Our gantry microscope stands on two side frames. Each needs a tie between the feet of its front and rear legs, to keep the frame square. The legs are mild steel tube, 100 mm square with 4 mm walls. Their facing sides are 1012 mm apart, and their capped lower ends are 18 mm above the floor. A top rail already joins them, with its middle 685 mm above the floor.

When the bridge starts or stops, up to 840 N pushes the top of one frame forwards or backwards. The weight of the table goes straight down the legs into the levelling feet, so the tie doesn't carry it. The machine stands indoors at 10 to 30 °C, and alcohol may drip on the tie. We build 12 machines a year, so we need 24 ties.

The tie has to stop the frame from racking, so it must be stiff in bending where it meets the legs. The push is shared by four corners: 840 x 685 / 4 = 144 N m each. A box tube 100 x 50 mm with 4 mm walls has a section modulus of about 18,000 mm³, which gives 8 MPa. Strength is no concern.

The tube lies flat. It is as wide as the legs, so its sides run on from theirs and nothing stands out to catch a foot. It is sawn square to 1012 mm and welded between the legs. S235 is the legs' own steel and welds to them readily.

The legs' walls close both ends, so air heated by the last weld would blow out through the seam. A 4 mm hole in the middle of the underside lets it escape, out of sight. The tie is powder-coated with the whole frame, after welding.

CAD program (CadQuery, mm):

```python
"""Floor tie, lying along Y. The origin is the tube's middle, 43 mm above the floor; Z points up."""

import cadquery as cq

STAND_Y = 606
LEG, RAIL_H, TUBE_R = 100, 50, 8
TUBE_WALL = 4
SIDE_RAIL_L = 2 * (STAND_Y - LEG)


def box_tube(width, height, length, wall=TUBE_WALL, radius=TUBE_R):
    outer = cq.Workplane("XY").box(width, length, height).edges("|Y").fillet(radius)
    inner = (
        cq.Workplane("XY")
        .box(width - 2 * wall, length, height - 2 * wall)
        .edges("|Y")
        .fillet(radius - wall)
    )
    return outer.cut(inner)


def side_tube(wall):
    vent = cq.Workplane("XY", origin=(0, 0, -RAIL_H / 2)).circle(4 / 2).extrude(wall)
    return box_tube(LEG, RAIL_H, SIDE_RAIL_L, wall).cut(vent)  # weld vent


def make_floor_tie():
    return side_tube(TUBE_WALL)


result = make_floor_tie()
```
